A toy crane's turret turns on a flat plastic deck, and this disc lies between the two. The deck ends 7.5 mm behind the disc's axis; from there two blocks flush with it, 30 mm apart, carry on to 22.5 mm. From above, a hub of 8 mm diameter passes through its centre and reaches 4.5 mm below the disc's top, where it must stay clear of the deck. The hub has a 15.5 mm flange on top and, under it, a cross key 13 mm long, 2.4 mm wide and 1.6 mm deep, which must turn with the disc. The turret is held by two rails, each 14 mm long with a 4 mm round head centred 2 mm below the top and a 2.9 mm neck. They lie radially on opposite sides, centred 22.5 mm from the axis. The crane tilts the disc with up to 0.18 N m. Other models should be able to use it too. 30,000 a year.

The tilting load wants a wide foot and the rails reach out to 29.5 mm, so the disc is 60 mm across. Behind the axis it bears only out to 22.5 mm, where 0.18 N m pulls on the hub with 8 N. At 5.5 mm thick it keeps the hub 1 mm off the deck.

Six radial slots, rather than two, give other models more places to build on. Each runs from the rim to 14 mm from the axis, so a rail slides in from outside. Under its round top the slot opens straight down, and the mould's core can form it from below without a slide.

The underside is hollow, with a 1.6 mm top, an outer wall and a 7 mm wide rib round each slot. This leaves about 1.5 mm of wall beside the rail. The centre has a hole of 8.2 mm and a key slot with 0.1 mm of play. A V groove runs round the rim, formed by two jaws. PA6, injection moulded, slides well on the deck and bears repeated building.

CAD program (FreeCAD, mm):

```python
"""Turntable. A grooved pulley with six radial slots for rails. Its underside lies on z = 0, its top at z = 5.5."""

import math
import FreeCAD as App
import Part
from FreeCAD import Vector

GRID = 15
HALF = GRID / 2
TIGHT = 3.92  # the slots, which grip the rails' 4 mm heads; both need tools tuned to 0.03
MOUTH = 3
GROOVE_AT = 2
PLAY = 0.1  # of the hub's key in its slot
DISC_R, DISC_THICK, DISC_TOP, DISC_SLOTS, DISC_SLOT_FROM, DISC_V = 30, 5.5, 1.6, 6, 14, 2
HUB_D = 8
HUB_KEY = (13, 2.4)
Z = Vector(0, 0, 1)


def turned(*corners):
    """The solid of a profile (radius, height) about z."""
    points = [Vector(0, r, z) for r, z in corners]
    face = Part.Face(Part.makePolygon(points + points[:1]))
    return face.revolve(Vector(0, 0, 0), Z, 360)


def groove(length):
    """The room of a slot, along y from y = 0, under z = 0 and open downwards."""
    r, m = TIGHT / 2, MOUTH / 2
    angle = math.acos(m / r)
    neck = -GROOVE_AT + r * math.sin(angle)
    mid_x = r * math.cos(angle / 2)
    mid_z = -GROOVE_AT + r * math.sin(angle / 2)
    low = -GROOVE_AT - DISC_THICK

    top = Part.makePolygon([
        Vector(-m, 0, neck), Vector(-m, 0, GROOVE_AT),
        Vector(m, 0, GROOVE_AT), Vector(m, 0, neck),
    ])
    right = Part.Arc(Vector(m, 0, neck), Vector(mid_x, 0, mid_z), Vector(r, 0, -GROOVE_AT)).toShape()
    bottom = Part.makePolygon([
        Vector(r, 0, -GROOVE_AT), Vector(r, 0, low),
        Vector(-r, 0, low), Vector(-r, 0, -GROOVE_AT),
    ])
    left = Part.Arc(Vector(-r, 0, -GROOVE_AT), Vector(-mid_x, 0, mid_z), Vector(-m, 0, neck)).toShape()
    profile = Part.Wire(top.Edges + [right] + bottom.Edges + [left])
    return Part.Face(profile).extrude(Vector(0, length, 0))


# disc with a V groove in its rim
middle = DISC_THICK / 2
wide = DISC_THICK - 2
disc = turned(
    (0, 0),
    (DISC_R, 0),
    (DISC_R, middle - wide / 2),
    (DISC_R - DISC_V, middle - 0.5),
    (DISC_R - DISC_V, middle + 0.5),
    (DISC_R, middle + wide / 2),
    (DISC_R, DISC_THICK),
    (0, DISC_THICK),
)

# ribbed underside
pocket_r = DISC_R - DISC_V - 1.5
pocket_h = DISC_THICK - DISC_TOP
pocket = turned((0, 0), (pocket_r, 0), (pocket_r, pocket_h), (0, pocket_h))
rib_w = HALF - 0.5
rib = Part.makeBox(DISC_R, rib_w, pocket_h, Vector(DISC_SLOT_FROM - 1.5, -rib_w / 2, 0))
for k in range(DISC_SLOTS):
    pocket = pocket.cut(rib.rotated(Vector(0, 0, 0), Z, 90 + 360 * k / DISC_SLOTS))
disc = disc.cut(pocket)

# hub and its key
disc = disc.cut(Part.makeCylinder(HUB_D / 2 + 0.1, DISC_THICK))
key_l, key_w = HUB_KEY[0] + PLAY, HUB_KEY[1] + PLAY
disc = disc.cut(Part.makeBox(key_l, key_w, DISC_THICK, Vector(-key_l / 2, -key_w / 2, 0)))

# slots for the rails
slot = groove(2 * (DISC_R - DISC_SLOT_FROM)).translated(Vector(0, DISC_SLOT_FROM, DISC_THICK))
for k in range(DISC_SLOTS):
    disc = disc.cut(slot.rotated(Vector(0, 0, 0), Z, 360 * k / DISC_SLOTS))

result = disc
Part.show(result)
```
